- Closes the top of a boring head's hollow column against dust, and carries what passes through or stands there.
- Datum: the feed cylinder's axis; x forward, y along the table, mm.
- Column rim: x -104 to 52, y ±75, with M6 threads just below it at x -85 and 34, y ±58.
- The cylinder's 62 square end stands over the top, from 7 to 40 above the rim; the lid goes on over it. Below that end, level with the lid, are the cylinder's round barrel, 55 in diameter, and four 6 mm tie rods on a 46.5 square.
- Two hoses, 6 and 4 in diameter, drop to the inside at x 0, y 45 and 59. They are fitted later.
- A conduit fitting with an M20 thread stands at x -75, y 32; the conduit's far end moves 80 up and down.
- A 5 mm switch cable passes at x -73, y -18, in a grommet for a 12.5 hole.
- The depth switch's bracket stands on two M4 jack screws at x -28 and -10, y -51.4.
- 600 a year.

Everything here passes straight up or down, so a flat plate is enough: 3.04 mm S235, laser-cut and coated, 156 x 150 mm to match the rim. The thickness gives the bracket's M4 jack screws 3.04 / 0.7 = 4.3 turns of thread, and nuts lock them.

The middle opening is 63 mm square, 0.5 mm clear of the cylinder's square end on each side, so the lid drops over it. Alone, it does not keep dust out there: once in place, the lid's top lies 7 - 3.04 = 4 mm below the square end, and the opening is (63 - 55) / 2 = 4 mm clear of the barrel, and more at the corners. So a strip of soft self-adhesive foam, 6 x 6 mm and 260 mm long, is stuck on the lid round the opening after the lid is fitted, but before the switch's bracket, whose foot reaches over the strip. Pressed against the square end, the strip laps its sides by 2 mm and closes the gap.

Both hoses share one slot, 12 x 26 mm, 3 mm clear round the larger. It is kept apart from the middle opening by a 7.5 mm web, which keeps the plate in one stiff piece there. Alone, the slot too lets dust in, through gaps of 3 mm beside one hose and 4 mm beside the other. So a pad of the same foam, 6 mm thick and 22 x 36 mm, is stuck centrally under the slot before the lid is fitted, with a crossed slit for each hose to be pushed through.

The conduit fitting has a 20.5 mm hole and the cable's grommet one of 12.5 mm. Four 6.6 mm holes take the M6 screws.

CAD program (FreeCAD, mm):

```python
"""Column lid."""

import FreeCAD as App
import Part
from FreeCAD import Vector

PLATE = 3.04
LID_GROMMET_D = 12.5
GLAND_PLAY = 0.5
COLUMN_BACK, COLUMN_FRONT = -289, -133
COLUMN_W = 150
LID_SCREWS = [(x, y) for x in (-270, -151) for y in (-58, 58)]
LID_SLOT_W = 12
TOP_FITTING_THREAD = 20
LID_ENTRY_X, LID_ENTRY_Y = -260, 32
LID_GROMMET_X, LID_GROMMET_Y = -258, -18
CYLINDER_X = -185
CAP_W = 62
SWITCH_W = 10.3
SWITCH_X = -204
SWITCH_Y = -40.5
SWITCH_BACK = SWITCH_Y + SWITCH_W / 2
SWITCH_FOOT_SCREWS = [(x, -16) for x in (-9, 9)]
LID_SWITCH_HOLES = [(SWITCH_X - CYLINDER_X + x, SWITCH_BACK + y) for x, y in SWITCH_FOOT_SCREWS]
ELBOW_RISE = 14
CHECK_CROWN = 14
CLEAR = {6: 6.6}


def oblong(u, v, radius):
    """A plate with rounded corners."""
    (u0, u1), (v0, v1) = (w if isinstance(w, tuple) else (-w / 2, w / 2) for w in (u, v))
    box = Part.makeBox(u1 - u0, v1 - v0, PLATE, Vector(u0, v0, 0))
    return box.makeFillet(radius, [e for e in box.Edges if e.BoundBox.ZLength > PLATE / 2])


def slot(x, y0, y1, width):
    """A slot along y, with its end centres at y0 and y1."""
    r = width / 2
    a, b = Vector(x + r, y0, 0), Vector(x + r, y1, 0)
    c, d = Vector(x - r, y1, 0), Vector(x - r, y0, 0)
    wire = Part.Wire([
        Part.LineSegment(a, b).toShape(),
        Part.Arc(b, Vector(x, y1 + r, 0), c).toShape(),
        Part.LineSegment(c, d).toShape(),
        Part.Arc(d, Vector(x, y0 - r, 0), a).toShape(),
    ])
    return Part.Face(wire).extrude(Vector(0, 0, PLATE))


def pierce(d, *points):
    return [Part.makeCylinder(d / 2, PLATE, Vector(x, y, 0)) for x, y in points]


lid = oblong((COLUMN_BACK - CYLINDER_X, COLUMN_FRONT - CYLINDER_X), COLUMN_W, 3)
openings = [oblong(CAP_W + 1, CAP_W + 1, 4)]  # passes the cylinder's end; a foam strip on the lid closes the gap
openings += pierce(CLEAR[6], *[(x - CYLINDER_X, y) for x, y in LID_SCREWS])
openings += pierce(TOP_FITTING_THREAD + GLAND_PLAY, (LID_ENTRY_X - CYLINDER_X, LID_ENTRY_Y))
slot_y = CAP_W / 2 + ELBOW_RISE
openings.append(slot(0, slot_y, slot_y + CHECK_CROWN, LID_SLOT_W))  # hoses to the upper port, through a foam pad under the lid
openings += pierce(LID_GROMMET_D, (LID_GROMMET_X - CYLINDER_X, LID_GROMMET_Y))
openings += pierce(4, *LID_SWITCH_HOLES)
for opening in openings:
    lid = lid.cut(opening)

result = lid
Part.show(result)
```
